- The pin is the hinge between a robot's frame and a swinging wheel carrier.
- It passes through two frame plates with reamed 25 mm bores and a 64 mm gap between them. The plates are 8 mm thick at two places in the robot and 6 mm at the third; one pin should suit all.
- Between the plates sits a 60 mm boss with a lined 25 mm bush, 20 mm long, at each end.
- Datum: the outer face of the first plate. A 4 mm keeper plate lies on it, with its straight edge 8.7 mm from the pin's axis. It must stop the pin from sliding and turning.
- Worst load: 9 kN across the pin, while the carrier rocks by up to 2.5 degrees each way.
- Dusty floor level, no regreasing. 3,000 a year.

The lined bushes want a smooth, hard-wearing journal, so I turn the pin from quenched and tempered 42CrMo4 and grind it centreless to 24.96 mm, a running fit.

Each end takes 4.5 kN. From the middle of a bush to the middle of an 8 mm plate is 16 mm, so the pin bends with 72 N m, or 47 MPa. The bushes see 9000 / (2 x 25 x 20) = 9 MPa.

The length is 90 mm: 8 mm stand outside the datum face, and the far end passes the thicker pair of plates by 2 mm. A slot 4.5 mm wide is milled on one side only, down to a flat 8.5 mm from the axis. The keeper enters it by nearly 4 mm, so the same cut stops sliding and turning. Both ends are chamfered 0.8 mm to enter the bushes without scraping the lining.

CAD program (CadQuery, mm):

```python
"""Pivot pin. z = 0 is the lug's outer face; the keeper lies in the slot."""

import cadquery as cq

PIN_D = 25
PIN_L = 90
PIN_HEAD = 4
PIN_FLAT = 8.5
KEEPER_T = 4
KEEPER_SLOT = 4.5
LEAD_IN = 0.8
FIT = 0.04  # off a shaft or pilot that runs or slips in an H7 bore

pin = (
    cq.Workplane("XY", origin=(0, 0, KEEPER_T + PIN_HEAD))
    .circle((PIN_D - FIT) / 2)  # f7
    .extrude(-PIN_L)
    .edges("%CIRCLE")
    .chamfer(LEAD_IN)
)
slot = cq.Workplane("XY", origin=(0, -PIN_FLAT - PIN_D / 2, KEEPER_T / 2)).box(PIN_D, PIN_D, KEEPER_SLOT)

result = pin.cut(slot)
```
